Shoulder and elbow of a small robot arm each turn on a servo, and this part ties the servo's case to the next piece of the arm; 4,000 are needed a year. With the servo's shaft on y through the origin, the case fills x = −11.5 to 32.5, y = ±17.5 and z = ±11.5, and has M2 threads in both sides at x = −8.5 and 29.8, z = 9; discs 20 mm across turn on the shaft's line between 20 and 23 mm from the middle on hubs 9 mm across, with a swinging fork outside them; the next piece lies flat on the plane x = 36.5 and is held by four M3 screws, put in from its own side, at y = ±7, z = ±4.5. The servo stalls at 1.5 N m.

The case has to be held from behind, because discs and fork sweep its sides. So a back plate lies over it and four flanges fold down, all from 1.5 mm 5052 sheet.

The side flanges carry the M2 screws and stop at z = 7, with small lugs to 4.5, which clears the hubs. Their outer faces, 19.15 mm from the middle, leave 0.85 mm to the discs. The screw holes begin 1.4 mm from the bend, so they are drilled after folding.

The front flange takes the next piece. No nut can be held behind it, so its 4.2 mm holes take self-clinching M3 nuts; 2.5 mm between flange and case leaves room for their 1.5 mm bodies. At stall its bend sees at most 1,500 N mm / 10.9 mm³ = 138 MPa, under the sheet's 190. The rear flange and the back have star-shaped windows.

CAD program (CadQuery, mm):

```python
"""Servo bracket."""

import math
import cadquery as cq

BRACKET_SHEET = 1.5
CLINCH_HOLE = 4.2
SERVO_SIDE = 17.5
SERVO_SCREW_XS = (-8.5, 29.8)
SERVO_SCREW_Z = 9
BRACKET_REAR, BRACKET_FRONT, BRACKET_BACK, BRACKET_SIDE = -14, 36.5, 14.5, SERVO_SIDE + 0.15  # room for the bend's scatter and the powder
BRACKET_END_HALF, BRACKET_END_LOW, BRACKET_SIDE_LOW, BRACKET_LUG_R = 14.5, -10.5, 7, 3.5
END_SCREWS, END_HOLE = [(y, z) for y in (-7, 7) for z in (-4.5, 4.5)], 7
STAR_X, STAR_LENGTH, END_STAR_LENGTH, STAR_WIDTH, STAR_SLIT, STAR_HOLES, STAR_HOLE_D = 10, 28, 20, 13, 2, (15, 10), 2.5


def channel(plane, left, right, low):
    """The outline of a sheet across the back with both its flanges folded down to low."""
    t = BRACKET_SHEET
    shoulder = BRACKET_BACK - 2 * t
    return (
        plane.moveTo(left, low)
        .lineTo(left, shoulder)
        .tangentArcPoint((2 * t, 2 * t))
        .lineTo(right - 2 * t, BRACKET_BACK)
        .tangentArcPoint((2 * t, -2 * t))
        .lineTo(right, low)
        .lineTo(right - t, low)
        .lineTo(right - t, shoulder)
        .tangentArcPoint((-t, t))
        .lineTo(left + 2 * t, BRACKET_BACK - t)
        .tangentArcPoint((-t, -t))
        .lineTo(left + t, low)
        .close()
    )


def star(plane, length):
    """A window of four points, the long ones along x."""
    s = STAR_SLIT / 2
    c = STAR_WIDTH / 2 - s
    e = length / 2 - s
    m = c - (STAR_WIDTH / 2 - STAR_SLIT) * math.sqrt(0.5)
    return (
        plane.moveTo(c, s)
        .lineTo(e, s)
        .threePointArc((e + s, 0), (e, -s))
        .lineTo(c, -s)
        .threePointArc((m, -m), (s, -c))
        .threePointArc((0, -c - s), (-s, -c))
        .threePointArc((-m, -m), (-c, -s))
        .lineTo(-e, -s)
        .threePointArc((-e - s, 0), (-e, s))
        .lineTo(-c, s)
        .threePointArc((-m, m), (-s, c))
        .threePointArc((0, c + s), (s, c))
        .threePointArc((m, m), (c, s))
        .close()
    )


def make_servo_bracket():
    t = BRACKET_SHEET
    lug_r = BRACKET_LUG_R - 1
    lugs = (SERVO_SCREW_XS[0] - lug_r, SERVO_SCREW_XS[1] + lug_r)

    # the back with the two ends, then with the two sides
    ends = (
        channel(cq.Workplane("XZ"), BRACKET_REAR, BRACKET_FRONT, BRACKET_END_LOW)
        .extrude(BRACKET_END_HALF, both=True)
        .edges("|X and <Z")
        .fillet(3)
    )
    sides = channel(
        cq.Workplane("YZ", origin=(lugs[0], 0, 0)), -BRACKET_SIDE - t, BRACKET_SIDE + t, BRACKET_SIDE_LOW
    ).extrude(lugs[1] - lugs[0])
    bracket = ends.union(sides)

    # lugs under the servo's screws
    for y in (-BRACKET_SIDE, BRACKET_SIDE + t):
        for x in SERVO_SCREW_XS:
            lug = (
                cq.Workplane("XZ", origin=(x, y, BRACKET_SIDE_LOW))
                .moveTo(-lug_r, 0)
                .threePointArc((0, -lug_r), (lug_r, 0))
                .close()
                .extrude(t)
            )
            bracket = bracket.union(lug)
    screws = (
        cq.Workplane("XZ")
        .pushPoints([(x, SERVO_SCREW_Z) for x in SERVO_SCREW_XS])
        .circle(1.1)
        .extrude(2 * BRACKET_SIDE, both=True)
    )

    # windows and holes of the back
    back = cq.Workplane("XY", origin=(STAR_X, 0, BRACKET_BACK - 2 * t))
    back_star = star(back, STAR_LENGTH).extrude(3 * t)
    back_holes = (
        cq.Workplane("XY", origin=(STAR_X, 0, BRACKET_BACK - 2 * t))
        .rarray(*STAR_HOLES, 2, 2)
        .circle(STAR_HOLE_D / 2)
        .extrude(3 * t)
    )

    # windows and holes of the ends
    rear_star = star(cq.Workplane("YZ", origin=(BRACKET_REAR - t, 0, 0)), END_STAR_LENGTH).extrude(3 * t)
    front = cq.Workplane("YZ", origin=(BRACKET_FRONT - 2 * t, 0, 0))
    front_hole = front.circle(END_HOLE / 2).extrude(3 * t)
    front_screws = (
        cq.Workplane("YZ", origin=(BRACKET_FRONT - 2 * t, 0, 0))
        .pushPoints(END_SCREWS)
        .circle(CLINCH_HOLE / 2)
        .extrude(3 * t)
    )

    for tool in (screws, back_star, back_holes, rear_star, front_hole, front_screws):
        bracket = bracket.cut(tool)
    return bracket


result = make_servo_bracket()
```
